Two short arms hold the front bumper of a 270 kg tracked mower, 185 mm either side of the middle. I need the arm.

From the axis of the bumper bar, a round tube of 34.9 mm, it is 70.2 mm back to the face of a steel foot plate. The plate is bolted to the frame with M8 nuts on that same face, 32 mm left and right of the arm's centre, and a socket has to get onto them.

The tracks can push with 2.6 kN. If an obstacle catches the bar's end, 581 mm out, the nearer arm takes 2.6 × 766 / 370 = 5.4 kN in compression. People will also lift the nose by the bumper, which puts 0.7 kN upward on each arm. Both ends are welded. We need 800 a year.

Compression and lifting both suit a closed section, so the arm is a square S235 tube, 28.6 mm with a 2 mm wall. The obstacle load gives 5.4 kN / 202 mm² = 27 MPa. The weld to the bar also bends the arm sideways. The bar's free end brings 2.6 kN × 396 mm = 1,030 N m to the joint, and the short, stiff arm takes up to three quarters of it. At 770 N m / 1,620 mm³ = 480 MPa the arm would yield, but the bar yields first: with its 2 mm wall it has 1,610 mm³ and reaches 235 MPa at 380 N m, or 0.96 kN at its end. The arm then bears 285 N m, or 176 MPa, and 10 MPa of compression. So the bumper doesn't stand the full push at its end: the bar bends there before the arm gives. To stand it, both must change to S355 and keep their outside sizes. The bar needs a 6.35 mm wall: 1,030 N m / 3,500 mm³ = 294 MPa. The arm must be a solid square: 770 N m / 3,890 mm³ = 198 MPa, and 7 MPa of compression. The weld between them then needs a 5 mm throat all round. Lifting gives 0.7 kN × 70 mm = 49 N m, or 30 MPa over 1,620 mm³. A smaller tube would leave little in hand against the sideways bending, and this width also gives a long weld and still leaves about 10 mm between the arm and the corners of the nuts.

The tube is sawn 59.2 mm long. Its rear end is square. A cope of the bar's own radius is milled 6.5 mm deep into the front end, so that the side walls sit on the round tube. The top and bottom edges stay up to 1 mm off it, which the weld fills.

The part in FreeCAD (millimetres):

```python
"""Bumper stub. X runs rearward from its front end, 11 mm behind the bar's axis. Y is up, and Z runs along the bar."""

import FreeCAD as App
import Part
from FreeCAD import Vector

PLATE_5 = 4.76
TUBE_R = 6.5
NOSE_X = -535
BUMPER_D = 34.925
BUMPER_X = -610
STUB = 28.575
STUB_WALL = 2
STUB_R = 4
STUB_COPE = 11
STUB_L = NOSE_X - PLATE_5 - BUMPER_X - STUB_COPE


def rounded_bar(w, h, r, length):
    bar = Part.makeBox(length, w, h, Vector(0, -w / 2, -h / 2))
    return bar.makeFillet(r, [e for e in bar.Edges if e.BoundBox.XLength > length / 2])


def box_section(w, h, wall, length, r=TUBE_R):
    outer = rounded_bar(w, h, r, length)
    inner = rounded_bar(w - 2 * wall, h - 2 * wall, r - wall, length)
    return outer.cut(inner)


stub = box_section(STUB, STUB, STUB_WALL, STUB_L, STUB_R)
bumper = Part.makeCylinder(BUMPER_D / 2, 2 * STUB, Vector(-STUB_COPE, 0, -STUB))
# Turn the cylinder's seam to the front, clear of the cope
bumper.rotate(Vector(-STUB_COPE, 0, 0), Vector(0, 0, 1), 180)
stub = stub.cut(bumper).removeSplitter()

result = stub
Part.show(result)
```
